Small site wheel, for moving an empty cement mixer and for standing under a full one. This is the part between axle and tyre.

- Turns on a painted steel axle of 24 mm, by hand, over short distances.
- Runs between two steel washers, 44 mm across, whose faces are 47 mm apart.
- Carries a rubber tyre 224 mm across and 40 mm wide, which is formed round it. The rubber should be at least 25 mm deep over the rim, and must not walk off sideways.
- Load: 1,000 N, standing.
- Sees rain, grit and wet cement, and gets no grease.
- 40,000 a year.

At 40,000 a year a moulding in PA6 gives bore, web and rim in one shot, and it runs on the painted axle without grease. The nave is 45 mm long, which leaves 2 mm of end play between the washers. Its bore has draft, so a new wheel bears on the axle only near the middle: taken on 10 mm of length, the pressure is 1,000 N / (24 × 10 mm) = 4.2 MPa, and not the 0.9 MPa that the whole nave would give. PA6 yields at some 40 MPa even when damp, so it carries the standing load, and the bore beds in as it wears.

The mould parts in the middle of the wheel, so everything has draft both ways from there. The bore is 24.8 mm in the middle and opens slightly toward its ends.

Nave, web and rim are all about 3 mm thick, to cool evenly. Six petals rise 3 mm from the web and are hollow behind, which stiffens it without thick spots. The rim is 162 mm across and 38 mm wide, which leaves 31 mm of rubber. A fin round its middle stands 11 mm into the tyre and keeps it from walking off.

The model, in CadQuery:

```python
"""Wheel centre."""

import math
import cadquery as cq

RIM_R = 81
RIM_W = 38
RIM_FIN_R = 92
WHEEL_WALL = 3
NAVE_L = 45
NAVE_BORE = 24.8
PETALS, PETAL_H, PETAL_EYES, WHEEL_BEAD_R, WHEEL_BEAD_H = 6, 3, (((27, 0), 6), ((48, 20), 14)), 71, 1.2


def lobe(plane, a, ra, b, rb):
    """Two circles and the tangents between them."""
    heading = math.atan2(b[1] - a[1], b[0] - a[0])
    turn = math.acos((ra - rb) / math.dist(a, b))

    def on(centre, r, angle):
        return centre[0] + r * math.cos(angle), centre[1] + r * math.sin(angle)

    start = on(a, ra, heading - turn)
    return (
        plane.moveTo(*start)
        .lineTo(*on(b, rb, heading - turn))
        .threePointArc(on(b, rb, heading), on(b, rb, heading + turn))
        .lineTo(*on(a, ra, heading + turn))
        .threePointArc(on(a, ra, heading + math.pi), start)
        .close()
    )


def turned(*outline):
    """A solid of revolution from (radius, z) corners."""
    return cq.Workplane("XZ").polyline(outline).close().revolve(360, (0, 0, 0), (0, 1, 0))


def wheel_disc():
    """Nave, web with its bead, rim and the fin that keys the tyre, all with draft from the middle."""
    bore, web = NAVE_BORE / 2, WHEEL_WALL / 2
    side = [(bore + 0.25, NAVE_L / 2), (bore + WHEEL_WALL + 0.2, NAVE_L / 2), (bore + WHEEL_WALL + 0.8, web),
            *[(WHEEL_BEAD_R + r, web) for r in (-3, -1, 1, 3)], (RIM_R - WHEEL_WALL, web),
            (RIM_R - WHEEL_WALL + 0.6, RIM_W / 2), (RIM_R, RIM_W / 2), (RIM_R + 0.4, web), (RIM_FIN_R, web)]
    bead = lambda r: WHEEL_BEAD_H * (abs(r - WHEEL_BEAD_R) < 2)
    return turned((bore, 0), *[(r, h + bead(r)) for r, h in side], *[(r, bead(r) - h) for r, h in side[::-1]])


(a, ra), (b, rb) = PETAL_EYES
# petals, hollow behind
petal, hollow = [
    lobe(cq.Workplane("XY", origin=(0, 0, base)), a, ra - inset, b, rb - inset).extrude(PETAL_H, taper=45)
    for base, inset in ((WHEEL_WALL / 2, 0), (-WHEEL_WALL / 2, 1))
]

centre = wheel_disc()
for i in range(PETALS):
    centre = centre.union(petal.rotate((0, 0, 0), (0, 0, 1), i * 360 / PETALS))
for i in range(PETALS):
    centre = centre.cut(hollow.rotate((0, 0, 0), (0, 0, 1), i * 360 / PETALS))

result = centre
```
